The shaft of a 30 W servo motor carries a belt pulley in front, the magnet rotor between two bearings, and an encoder hub behind. Positions run rearward from the mounting face, in mm.
- Pulley: clamped on a 7 h6 end that reaches to −25, no key.
- Front bearing: bore 8, inner ring 11.5 outside, from 0 to 6, pressed on from the front.
- Rotor core: bore 9, from 9.75 to 24.75, pressed on from the rear.
- Rear bearing: bore 6, from 33.2 to 38.2, pressed on from the rear.
- Encoder hub: bore 5 H6, from 38.6, with a 0.4 shim between it and the rear bearing's inner ring; its bore ends at 47.8. An M2.5 screw clamps it axially and reaches forward to 41.6. It must turn by hand for setting and run true to the bearings.
- Loads: belt 49 N at −13, 29 N axial, 0.28 N·m.
- Speed: up to 5000 rpm.
- Quantity: 30,000 a year.

Everything goes on from one end or the other, so the diameters fall away from an 11 mm collar: 8 and 7 toward the pulley, 9, 8, 6 and 5 toward the encoder. The collar stops both the front bearing and the rotor core.

C45 is turned from bar, hardened, then ground on all seats in one holding, so the encoder stub runs true to the journals. The journals are k5 for a light press. The stub is h5, which gives the hub 0 to 0.013 mm of play, enough to turn it. The core seat is 0.025 mm over its bore.

Grinding reliefs 0.2 deep let the wheel run out at the shoulders. The one behind the 7 mm end is the weakest section under the belt: 49 N × 10.5 mm over 28 mm³ is 18 MPa, low for this steel.

The rear end is tapped M2.5 for 7.5 mm. With a square mouth the shaft would have a centre only in front and couldn't be ground between centres in one holding. So the mouth has a 60° countersink 3.2 mm wide; that is 1 mm deep at the thread's core and leaves the hub's screw 4.4 mm of thread.

The model, in build123d:

```python
"""Shaft."""

from math import radians, tan
from build123d import *

SHAFT_D, SHAFT_H6, SHAFT_OUT = 7, 0.005, 25
FRONT_L, REAR_L = 14.5, 14
TIE_D = 2.5
LEAD_IN = 0.3
LAM_T = 0.5
LAMS = 17
STACK_L = LAMS * LAM_T
REAR_Z = FRONT_L + STACK_L
JOINT_Z = REAR_Z + REAR_L
FRONT_BEARING, REAR_BEARING = (8, 11.5, 12, 19, 6), (6, 8.9, 9.4, 15, 5)
REAR_WALL = 1.3
NOSE_H = 2.5
SEAT_Z = JOINT_Z + NOSE_H - REAR_WALL - REAR_BEARING[4]
MAGNET_L = 12
COLLAR_D = 11
CORE_BORE = 9
CORE_PRESS = 0.025
CORE_LIP = 3
STUB_D, STUB_H5, STUB_END, STUB_THREAD, CENTRE_D = 5, 0.003, 47, 7.5, 2  # the stub centres the disc hub in a fit of H6/h5
STUB_CENTRE_D = 3.2  # countersink in the thread's mouth: the rear centre for grinding
RELIEF_W = 0.9
RELIEF_DEPTH = 0.2
JOURNAL_PRESS = 0.004
MAGNET_Z = FRONT_L + (STACK_L - MAGNET_L) / 2
SHIM_Z = SEAT_Z + REAR_BEARING[4]
UP = (Align.CENTER, Align.CENTER, Align.MIN)
DOWN = (Align.CENTER, Align.CENTER, Align.MAX)


def half_section(points, rounded=(), radius=0):
    """A profile of (radius, z) to revolve, with the corners of the given numbers rounded."""
    with BuildSketch(Plane.XZ) as profile:
        with BuildLine():
            Polyline(*points, close=True)
        make_face()
        if rounded:
            fillet([profile.vertices().sort_by_distance((*points[k], 0))[0] for k in rounded], radius)
    return profile.sketch


def shaft_steps():
    """Diameter, from and to of each step of the shaft."""
    core = MAGNET_Z - CORE_LIP
    return [(SHAFT_D - SHAFT_H6, -SHAFT_OUT, -2.5), (FRONT_BEARING[0] + JOURNAL_PRESS, -2.5, FRONT_BEARING[4]), (COLLAR_D, FRONT_BEARING[4], core),
            (CORE_BORE + CORE_PRESS, core, MAGNET_Z + MAGNET_L), (8, MAGNET_Z + MAGNET_L, SEAT_Z),
            (REAR_BEARING[0] + JOURNAL_PRESS, SEAT_Z, SHIM_Z - 0.2), (STUB_D - STUB_H5, SHIM_Z - 0.2, STUB_END)]


def shaft_reliefs():
    """Root diameter and start of the grinding relief at each shoulder."""
    end, front, _, core, _, rear, stub = shaft_steps()
    return [(d - 2 * RELIEF_DEPTH, z - RELIEF_W) for d, _, z in (end, front)] + [(d - 2 * RELIEF_DEPTH, z) for d, z, _ in (core, rear, stub)]


steps = shaft_steps()
points = [(0, -SHAFT_OUT)]
for k, (d, start, end) in enumerate(steps):
    points += [(d / 2 - LEAD_IN, start), (d / 2, start + LEAD_IN)] if k < 2 else [(d / 2, start)]
    points += [(d / 2, end - LEAD_IN), (d / 2 - LEAD_IN, end)] if k > 2 else [(d / 2, end)]
with BuildPart() as shaft:
    revolve(half_section([*points, (0, STUB_END)]), Axis.Z)
    for d, z in shaft_reliefs():
        revolve(half_section([(d / 2, z), (COLLAR_D, z), (COLLAR_D, z + RELIEF_W), (d / 2, z + RELIEF_W)]), Axis.Z, mode=Mode.SUBTRACT)
    with Locations((0, 0, STUB_END)):
        Cylinder(TIE_D / 2, STUB_THREAD, align=DOWN, mode=Mode.SUBTRACT)
        Cylinder(2.05 / 2, STUB_THREAD + 1.5, align=DOWN, mode=Mode.SUBTRACT)
        Cone(0, STUB_CENTRE_D / 2, STUB_CENTRE_D / 2 / tan(radians(30)), align=DOWN, mode=Mode.SUBTRACT)
    with Locations((0, 0, -SHAFT_OUT)):  # centre hole
        Cone(CENTRE_D / 2, 0, CENTRE_D / 2 / tan(radians(30)), align=UP, mode=Mode.SUBTRACT)

result = shaft.part
```
